The two halves of a pool robot are held together by swinging latches. Each foot of a latch turns on one pin, and this is that pin.

Measured inward along the pin from the outer face of the outer lug:

- outer lug, plastic, from 0 to 4 mm, with a 2.96 mm hole;
- latch foot from 4.5 to 8.5 mm, with a 3.25 mm hole, swinging 35 degrees;
- inner lug from 9 to 12.5 mm, with a 2.96 mm hole.

The pin goes in from the outer side at final assembly and must stay there for life without a second fastener. It must not stand out past the inner lug. When the robot is lifted full of water, the foot pulls across the pin with 20 N. It lives in chlorinated water. We need 200,000 a year.

The pin must hold itself, so it is a headed pin pressed into the plastic. At 3 mm it is 0.04 mm larger than the lugs' holes, and the latch foot still has 0.25 mm of play to turn.

Strength is no issue. With 20 N in the middle of 8.75 mm between the lugs' centres, the bending stress is about 17 MPa.

The shank is 12.5 mm long and ends flush with the inner lug. A head 5.1 mm across and 1.3 mm high stops it at the outer lug, and a tapered tip finds the second hole across the gap.

316 stainless stands the pool water. Cold heading suits 200,000 a year: it upsets the head from wire with hardly any waste, where turning would cut away most of a 6 mm bar.

CAD program (FreeCAD, mm):

```python
"""Latch pin."""

import FreeCAD as App
import Part
from FreeCAD import Vector

LATCH_PIN = 3
LUGS = [(65, 68.5), (73.5, 77.5)]


def turned(points, angle=360):
    """The outline of (r, z) points, turned about z."""
    outline = [Vector(r, 0, z) for r, z in points]
    face = Part.Face(Part.makePolygon(outline + outline[:1]))
    return face.revolve(Vector(0, 0, 0), Vector(0, 0, 1), angle)


def pin_profile(d, long, head=None):
    """A headed pin: the head stands on z = 0, the shank points down."""
    r = (head or 1.7 * d) / 2
    return [(0, -long), (d / 2 - 0.4, -long), (d / 2, -long + 0.7), (d / 2, 0), (r, 0), (r, 0.9), (r - 0.4, 1.3), (0, 1.3)]


LATCH_PIN_L = LUGS[1][1] - LUGS[0][0]

pin = turned(pin_profile(LATCH_PIN, LATCH_PIN_L))

result = pin
Part.show(result)
```
